Design the outer skin of a centrifuge's hinged lid, 3,000 a year, wiped with 70% ethanol; x runs rearward from the rotor's axis, heights from the bench. It covers a round seal of 148 radius over a deck that curves up from 191 at the rear to 210 in front, and turns on two 5 mm pins at x = 153.5, 204 up, which stick out to 65.5 either side of centre from a hinge block 118 wide and 8.4 in radius, whose flat back leans 16° and stops the lid at 99°; there a 20 N push at the front edge puts 930 N on the pins, and the lid must pass under cupboards at 580. Inside it holds a liner on eight screws, a striker on three screws at (-155, 9), (-155, 26) and (-135, 9), seated 218.5 up and pulling 120 N, a 38 mm sight glass on the axis with its flange's top at 229, and two spring legs pushing up at 209, x = 130.

The pins set the hardest demand: 930 / 2 = 465 N on each side. The cheeks beside the hinge block are therefore about 5.1 mm thick round the pins, which gives 465 / (5 x 5.1) = 18 MPa, and thinner further forward. Whether ABS stressed like this stands ethanol is to be tested.

The skin is injection moulded in ABS V0 with a 2.5 mm wall. It is about 305 wide, enough to cover the 296 seal, and its edge follows the deck 2.5 above it. The front edge swings 326 from the pins, so it passes at 204 + 326 = 530, under the cupboards.

A notch clears the block's top by 1.6. Its rear face slopes at 16 + 99 - 90 = 25°, so it lies flat on the block's back when open, and ten ribs stiffen the wall there. Crossed ribs tie the striker's bosses to the dome, another rib takes the spring legs, and a collar presses on the glass's flange. The 5.2 pin bores lie across the mould's draw and are drilled afterwards.

The part in CadQuery (millimetres):

```python
"""Lid skin."""

import cadquery as cq
from math import comb, cos, dist, pi, radians, sin, tan

LID_WALL = 2.5
DECK = 191
BULGE = 0.05
LID = ((188, 0, 171, 163, 153, 5.4, 6.2), (218, 1.2, 170, 162, 152, 5.4, 6.2), (222, 0, 163, 147, 151, 4.6, 5),
       (229, 0, 128, 50, 127, 4, 4), (232.5, 0, 95, -35, 35, 2.5, 2.5))  # control rows of the dome
BAND = [(-174, 200), (-172, 216), (-162, 227), (-130, 235), (-70, 238), (0, 236), (60, 232), (120, 226), (147, 221.5), (158, 215), (162, 204), (163.5, 192)]
BAND_FRONT, BAND_REAR = 82, 69
LID_GAP = 2.5
LINER_GAP = 4.5
LID_SCREWS = [(x, s * y) for x, y in ((-141, 78), (-78, 135), (82, 133), (137, 76)) for s in (-1, 1)]
GLASS_R, GLASS_Z = 19, 227
HINGE_X, HINGE_Z, BLOCK_HALF, BLOCK_R, BLOCK_LEAN, NOTCH_R = 153.5, 204, 59, 8.4, 16, 10
CHEEK = 5.5
LID_MOST = 99
PIN_D = 5
PIN_FROM = 23.5
PIN_LENGTH = 42
PIN_BORE, PIN_END = PIN_D + 0.2, PIN_FROM + PIN_LENGTH + 0.4
WIRE = 1.8
COIL_R = 4.2
LID_LEG = 26
STRIKER_TOP = 218.5
STRIKER_SCREWS = [(-155, 9), (-155, 26), (-135, 9)]


def deck(x):
    """How far the deck rises toward the front at x."""
    return 19.5 * ((170 - x) / 340) ** 4


def prism(plane, points, start, end):
    return cq.Workplane(plane).workplane(offset=start).polyline(points).close().extrude(end - start)


def post(at, z0, z1, d0, d1=None):
    return (
        cq.Workplane("XZ")
        .polyline([(0, z0), (d0 / 2, z0), ((d1 or d0) / 2, z1), (0, z1)])
        .close()
        .revolve(360, (0, 0, 0), (0, 1, 0))
        .translate((at[0], at[1], 0))
    )


def wedge(middle, half0, z0, half1, z1):
    """Corners of a drafted rib's or slot's section."""
    return [(middle - half0, z0), (middle + half0, z0), (middle + half1, z1), (middle - half1, z1)]


def ring(row, bow):
    z, share, front, rear, half, n_front, n_rear = row
    for k in range(48):
        c, s = cos(k * pi / 24), sin(k * pi / 24)
        n = n_front if c > 0 else n_rear
        u, v = (-w * (abs(c) ** n + abs(s) ** n) ** (-1 / n) for w in (c, s))
        x = (rear - front) / 2 + (rear + front) / 2 * u * (1 - BULGE * v * v)
        yield cq.Vector(x, half * v * (1 - BULGE * u * u), z + share * bow(x))


def blend(rows, count=14):
    """Rows on the Bezier curve that the control rows span."""
    n = len(rows) - 1
    weights = [[comb(n, k) * (i / count) ** k * (1 - i / count) ** (n - k) for k in range(n + 1)] for i in range(count + 1)]
    return tuple(tuple(sum(w * v for w, v in zip(each, column)) for column in zip(*rows)) for each in weights)


def hull(rows, bow, wall=0):
    """The smooth body through the rows, or the room that lies a wall inside it."""
    rings, wires = [list(ring(row, bow)) for row in rows], []
    for i, points in enumerate(rings):
        low, high = rings[max(i - 1, 0)], rings[min(i + 1, len(rings) - 1)]
        out = [(points[(k + 1) % 48] - points[k - 1]).cross(high[k] - low[k]).normalized() for k in range(48)]
        if i in (0, len(rings) - 1):
            level = round(out[12].z)
            out = [cq.Vector(n.x * (1 - abs(level) / 2), n.y * (1 - abs(level) / 2), level) for n in out]
        edge = cq.Edge.makeSpline([p - n * wall for p, n in zip(points, out)], periodic=True, parameters=list(range(49)))
        wires.append(cq.Wire.assembleEdges([edge]))
    return cq.Solid.makeLoft(wires)


def above(z, bow):
    """All that lies over the deck's curve, set at the height z."""
    return (
        cq.Workplane("XZ")
        .workplane(offset=-300)
        .spline([(x, z + bow(x)) for x in range(-300, 301, 25)])
        .lineTo(300, 400)
        .lineTo(-300, 400)
        .close()
        .extrude(600)
    )


def lid_notch(less=0):
    """The lid's room for the block, whose slanted face lies flat on the block's back at LID_MOST, and the relief of its heel."""
    slant = radians(BLOCK_LEAN + LID_MOST - 90)
    x, z = HINGE_X + (NOTCH_R * cos(slant) - BLOCK_R) / sin(slant), HINGE_Z + NOTCH_R
    return (
        prism("XZ", [(HINGE_X - 12, 180), (HINGE_X - 12, z), (x, z), (x + 50, z + 50 * tan(slant)), (x + 50, 180)], -70, 70)
        .intersect(prism("YZ", wedge(0, BLOCK_HALF + 0.8 - less, 180, BLOCK_HALF - less, 244), 130, 210))
        .union(prism("XZ", [(HINGE_X - 4, DECK - less), (HINGE_X + 46, DECK + 20 - less), (HINGE_X + 46, DECK - less)], -190, 190))
    )


def lid_body(wall=0):
    """The dome with its raised band."""
    along = [0.0]
    for a, b in zip(BAND, BAND[1:]):
        along.append(along[-1] + dist(a, b))
    crown = cq.Edge.makeSpline([cq.Vector(x, z, 0) for x, z in BAND], parameters=along)
    tangents = [crown.tangentAt(t, mode="parameter") for t in along]
    curve = [(x + t.y * wall, z - t.x * wall) for (x, z), t in zip(BAND, tangents)]
    sides = [(x, s * (y - wall)) for x, y, s in ((-180, BAND_FRONT, -1), (180, BAND_REAR, -1), (180, BAND_REAR, 1), (-180, BAND_FRONT, 1))]
    return (
        cq.Workplane("XZ")
        .workplane(offset=-100)
        .spline(curve)
        .close()
        .extrude(200)
        .intersect(prism("XY", sides, 190, 250))
        .edges()
        .filter(lambda e: e.Length() > 300 and e.Center().z > 210)
        .fillet(9 - wall)
        .union(hull(blend(LID), deck, wall))
    )


def lid_screw_seat(x):
    return DECK + deck(x) + LINER_GAP + 3.5


drilled = True

screws = [(at, lid_screw_seat(at[0]) + 2) for at in LID_SCREWS] + [(at, STRIKER_TOP) for at in STRIKER_SCREWS]

# hinge cheeks, bosses, and ribs for the striker, the springs and the stop
inside = (
    prism("XZ", [(HINGE_X - 45, 226), (HINGE_X - 5, HINGE_Z - 9), (170, HINGE_Z - 9), (170, 226)], -70, 70)
    .edges(cq.selectors.NearestToPointSelector((HINGE_X - 5, 0, HINGE_Z - 9)))
    .fillet(7)
    .intersect(prism("YZ", wedge(0, BLOCK_HALF + CHEEK, 190, BLOCK_HALF + CHEEK + 0.4, 227), 100, 180))
    .cut(prism("YZ", wedge(0, BLOCK_HALF + 0.6, 190, BLOCK_HALF + 0.2, 227), 100, 180))
    .cut(cq.Workplane("XY", origin=(HINGE_X - 34, 0, 190)).rect(40, 2 * BLOCK_HALF + 6.6).extrude(37, taper=0.7))
)
for at, z in screws:
    inside = inside.union(post(at, z, z + 30, 6.2, 6.8))
across, along = (wedge(middle, 0.7, STRIKER_TOP + 1, 0.9, 240) for middle in STRIKER_SCREWS[0])
inside = inside.union(prism("XZ", across, -55, 40)).union(prism("YZ", along, -175, -110))
for at, z in screws:
    inside = inside.cut(post(at, z, z + 30, 2.4, 1.85))
inside = inside.union(
    prism("XZ", wedge(HINGE_X - LID_LEG + 3, 0.8, HINGE_Z + COIL_R + WIRE / 2, 1.1, 230), -BLOCK_HALF - 4, BLOCK_HALF + 4)
)
for y in (10, 26, 40, 47, 55):
    for s in (-1, 1):
        inside = inside.union(prism("YZ", wedge(s * y, 0.7, HINGE_Z + NOTCH_R, 0.9, 230), 110, 160))
inside = (
    inside.union(prism("XZ", wedge(HINGE_X + 4, 6, HINGE_Z + NOTCH_R, 12, 222), -BLOCK_HALF - 3, BLOCK_HALF + 3))
    .union(post((0, 0), GLASS_Z + 2, 240, 2 * GLASS_R + 5, 2 * GLASS_R + 5.5))
    .intersect(lid_body(LID_WALL / 2))
)

lid = (
    lid_body()
    .intersect(above(DECK + LID_GAP, deck))
    .cut(lid_body(LID_WALL))
    .union(inside)
    .cut(lid_notch())
)
if drilled:
    for s in (-1, 1):
        lid = lid.cut(
            cq.Workplane("XY", origin=(HINGE_X, 0, HINGE_Z))
            .polyline([(0, s * 50), (PIN_BORE / 2, s * 50), (PIN_BORE / 2, s * PIN_END), (0, s * (PIN_END + 0.3 * PIN_BORE))])
            .close()
            .revolve(360, (0, 0, 0), (0, 1, 0))
        )

result = lid.cut(post((0, 0), GLASS_Z, 240, 2 * GLASS_R + 0.7, 2 * GLASS_R + 0.3))
```
